- Brings a gearbox's torque out through a lip seal into pool water.
- Datum: the gearbox's motor face; distances run toward the water.
- Bush of 4.04 mm bore, 0.25 to 4.25 mm.
- A gear that turns freely on this shaft, faster than it: bore 4.1 mm, 4.4 to 15 mm.
- The output gear, which drives it: 15.3 to 21.3 mm, D-bore 7.97 mm with the flat 3 mm from the axis.
- Bush of 12.04 mm bore, 21.6 to 30.6 mm.
- Double-lip seal for a 12 mm shaft, 33 to 38 mm. It is fitted last, over the shaft's wet end.
- A loose hexagonal shaft, 5.7 mm across flats, plugs in from the wet side; its tip lies at 31.3 mm.
- 1.5 N m at most, at 84 rpm.
- 40,000 a year.

The gears go on from the dry end, so the shaft grows in steps: 4 mm for the free gear and its bush, 8 mm for the output gear, then 11.95 mm for bush and seal. The 12 mm shoulder backs the output gear. The thin spigot carries no output torque, since that enters above it.

The flat on the 8 mm step drives the shaft. Over 6 mm its edge sees about 107 MPa at 1.5 N m, which steel bears.

The wet end stays plain, with a 0.6 mm chamfer, so that the seal's lips slide on unhurt. The coupling is therefore inside: a hexagon socket 6 mm across and 8 mm deep, with a drilled hole 3 mm deeper for the broach's chips. About 2.5 mm of wall remains at its corners.

316 bar is turned, milled and broached, then ground where seal, bushes and gears run.

The part in FreeCAD (millimetres):

```python
"""Output shaft. z = 0 is its dry end, 1 mm from the gearbox's motor face; +z runs toward the water."""

import math
import FreeCAD as App
import Part
from FreeCAD import Vector

LEAD_IN = 0.4  # chamfer at the dry end of each step
GROUND = 0.05  # axles and shafts are ground so far under their bushes' size
SHAFT_D = 8
FLAT = 3  # from the shaft's axis
SEAL_X = 130.3
BOX_X = 92  # the motor's face
BOX_PIN = 4
BOX_LEVELS = (3, 9, 15.3)  # from the motor's face: the free gear, a gear on the next axis, the output gear
OUTPUT_D = 12
HEX = (6, 5.7, 8)  # across the flats of the output shaft's socket and of the cross shaft, which floats in it, and their length


def polar(radius, degrees, z):
    return Vector(radius * math.cos(math.radians(degrees)), radius * math.sin(math.radians(degrees)), z)


OUTPUT_X = SEAL_X + 0.3  # wet end of an output shaft


def hexagon(across, z):
    corners = [polar(across / 2 / math.cos(math.radians(30)), 60 * k, z) for k in range(6)]
    return Part.Face(Part.makePolygon(corners + corners[:1]))


OUTPUT_W = 6
OUTPUT_FOOT = 1  # over the motor's face
OUTPUT_STEPS = [(BOX_PIN, BOX_LEVELS[2] - OUTPUT_FOOT), (SHAFT_D, BOX_LEVELS[2] + OUTPUT_W - OUTPUT_FOOT), (OUTPUT_D - GROUND, OUTPUT_X - BOX_X - OUTPUT_FOOT)]  # diameter, end
OUTPUT_CHAMFER = 0.6  # at the wet end it leads the seal's lips on
SOCKET_DRILL = 11  # with room for the broach's chips
SOCKET_SINK = 7.6

(spigot, a), (gear_seat, b), (journal, end) = OUTPUT_STEPS
across, _, deep = HEX

dry = [(0, 0), (spigot / 2 - LEAD_IN, 0), (spigot / 2, LEAD_IN), (spigot / 2, a), (gear_seat / 2 - LEAD_IN, a), (gear_seat / 2, a + LEAD_IN), (gear_seat / 2, b), (journal / 2 - LEAD_IN, b), (journal / 2, b + LEAD_IN)]
wet = [(journal / 2, end - OUTPUT_CHAMFER), (journal / 2 - OUTPUT_CHAMFER, end), (0, end)]
profile = [Vector(x, 0, z) for x, z in dry + wet]
shaft = Part.Face(Part.makePolygon(profile + profile[:1])).revolve(Vector(0, 0, 0), Vector(0, 0, 1), 360)

shaft = shaft.cut(Part.makeBox(SHAFT_D - FLAT, 10, b - a, Vector(FLAT, -5, a))).removeSplitter()

socket = hexagon(across, end - deep).extrude(Vector(0, 0, deep))
drill = Part.makeCylinder(across / 2, SOCKET_DRILL - deep, Vector(0, 0, end - SOCKET_DRILL))
sink = Part.makeCone(SOCKET_SINK / 2 - 1, SOCKET_SINK / 2, 1, Vector(0, 0, end - 1))
shaft = shaft.cut([socket, drill, sink])

result = shaft
Part.show(result)
```
